A ball launcher throws with two rubber-treaded wheels, each straight on a motor shaft. Design the metal body under the tread.

Zero is the wheel's middle plane, positive toward the shaft's free end. The shaft is 14 mm, ends at +10, and has an M5 thread in its end and a 5 by 5 by 18 key from -9 to +9. A spacer on it offers a stop face at -10. The motor's carrier reaches into the wheel: 87 mm in diameter up to -15, with screw heads up to -12.2.

The rubber is moulded on: 56 mm wide, 140 mm across at its hollow middle and 152 at its edges, at least 5 mm thick. It must not peel.

The ball squeezes each wheel with 500 N, at up to 6,500 rpm; the motor gives 0.5 N m at most. Quantity: 600 a year.

The carrier takes up the left half of the wheel, so the body is a rim on an off-centre web. The web runs from -10 to -4: it stands on the spacer, clears the screw heads by 2.2 mm, and lies only 7 mm from the line of the squeeze. The rim is 118 mm inside, 15 mm clear of the carrier all round.

At 128 mm outside, the rim leaves 6 mm of rubber at the thinnest. Each end of the rim has a lip, 3 mm long and 2.5 thick, for the rubber to hook round, so it does not rely on the bond alone. Spinning loads the bare rim with only ρv² = 2,700 × 43.6² = 5 MPa, so 5 mm of 6061 is ample.

The 28 mm boss ends at +20, beyond the shaft, so a washer and end screw pull the hub against its spacer.

Rim, left dish and bore are turned in one chucking to run true. The right dish is milled and the keyway broached.

CAD program (FreeCAD, mm):

```python
"""Wheel hub. Launch wheel hub, dished from both sides and keyed to the motor shaft."""

import math

import FreeCAD as App
import Part
from FreeCAD import Vector

wheel_w = 56
hub_d, hub_rim, hub_fillet = 128, 5, 2
hub_lip = (3, 2.5)  # length and thickness of the rim's two lips, round which the tread hooks
hub_web = (18, 24)  # its faces, from the wheel's left side
hub_boss_d, hub_boss_l = 28, 48
motor_shaft_d = 14
key = (18, 5, 5)  # DIN 6885 A
key_depth = 2.3


def rounded(corners):
    """A polygon of (radius, z) on the XZ plane; a corner's third number rounds it."""
    points = [Vector(c[0], 0, c[1]) for c in corners]
    bends = []
    for i, c in enumerate(corners):
        p = points[i]
        if len(c) < 3:
            bends.append([p])
            continue
        r = c[2]
        a = (points[i - 1] - p).normalize()
        b = (points[(i + 1) % len(points)] - p).normalize()
        half = a.getAngle(b) / 2
        start, end = p + a * (r / math.tan(half)), p + b * (r / math.tan(half))
        middle = p + (a + b).normalize() * (r / math.sin(half) - r)
        bends.append([start, middle, end])
    edges = []
    for i, bend in enumerate(bends):
        edges.append(Part.LineSegment(bends[i - 1][-1], bend[0]).toShape())
        if len(bend) == 3:
            edges.append(Part.Arc(*bend).toShape())
    return Part.Face(Part.Wire(edges))


def turned(profile):
    """Revolves a profile of (radius, z) about z."""
    return rounded(profile).revolve(Vector(0, 0, 0), Vector(0, 0, 1), 360)


def rim_end(right=False):
    """One end of the hub's rim, from its outside round the lip to its inside, as (radius, z)."""
    rim, (length, t) = hub_d / 2, hub_lip
    end = [(rim, length), (rim - t, length), (rim - t, 2 * length), (rim - hub_rim, 2 * length)]
    return [(r, wheel_w - z) for r, z in end] if right else end


inside, boss, bore, (left, right) = hub_d / 2 - hub_rim, hub_boss_d / 2, motor_shaft_d / 2, hub_web
hub = turned([(bore + 0.5, left), (inside, left, hub_fillet), *reversed(rim_end()), *rim_end(True), (inside, right, hub_fillet),
              (boss, right, hub_fillet), (boss, hub_boss_l), (bore, hub_boss_l), (bore, left + 0.5)])
hub = hub.cut(Part.makeBox(bore + key_depth, key[1], hub_boss_l, Vector(0, -key[1] / 2, 0)))

result = hub
Part.show(result)
```
